Each folding blade of a drone's rotor needs a pivot, and at 3,973 rpm the blade pulls on it sideways with 4 kN. From the bottom up, the stack is a 6 mm hub with an 8 mm hole, recessed underneath by 2.2 mm at 14.5 mm diameter because it stands on the motor; a 1 mm washer; the blade's root, 7 mm thick with an 8.05 mm bore; another 1 mm washer; a 4 mm plate with an 8 mm hole; a 3 mm strap with a 6.6 mm hole; and an M6 lock nut 7 mm high, whose tension sets the blade's friction. Crews change blades in the field with one spanner, spray and rain reach everything, and 3,200 are needed a year.

With one spanner, the bolt mustn't turn while the nut does. Its seat in the hub is knurled to 8.03 mm over 3.8 mm and pressed in, and a 14 mm head, 2 mm thick, stays inside the recess.

Above the seat, a 7.95 mm journal carries the blade and reaches into the upper plate, so the 4 kN is shared between hub and plate. Bending between them gives about 185 MPa. Stainless 420 carries that and resists the spray better than plain steel.

The journal stops 0.6 mm below the top of the plate. The nut therefore squeezes washers and blade instead of locking on the shoulder, and its tension really sets the friction. A relief groove and an M6 thread follow, long enough to stand 2.4 mm out of the nut. Everything is round, so it is turned from bar.

The model, in CadQuery:

```python
"""Blade bolt."""

import cadquery as cq

MOTOR_TOP = 65
BOLT_HEAD_SEAT = 2.2
HUB_T = 6
ROOT_T = 7
SHIM_T = 1
BLADE_PIN = 8
CLAMP_T = 4
ROOT_Z = MOTOR_TOP + HUB_T + SHIM_T + ROOT_T / 2
CLAMP_Z = ROOT_Z + ROOT_T / 2 + SHIM_T


def spun(profile):
    """A body of revolution about z, from corners (radius, z)."""
    return cq.Workplane("XZ").polyline(profile).close().revolve(360, (0, 0, 0), (0, 1, 0))


def blade_bolt_profile():
    """From the underside of its head: a knurled seat pressed into the hub, the blade's journal, and M6 for the lock nut."""
    seat, journal = HUB_T - BOLT_HEAD_SEAT, CLAMP_Z + CLAMP_T - 0.6 - MOTOR_TOP - BOLT_HEAD_SEAT
    r, top = BLADE_PIN / 2, journal + 13
    return [(0, -2), (6.7, -2), (7, -1.7), (7, 0), (r + 0.015, 0), (r + 0.015, seat - 0.3), (r - 0.025, seat), (r - 0.025, journal), (2.3, journal), (2.3, journal + 1.5), (3, journal + 2.2), (3, top - 0.7), (2.3, top), (0, top)]


result = spun(blade_bolt_profile())
```
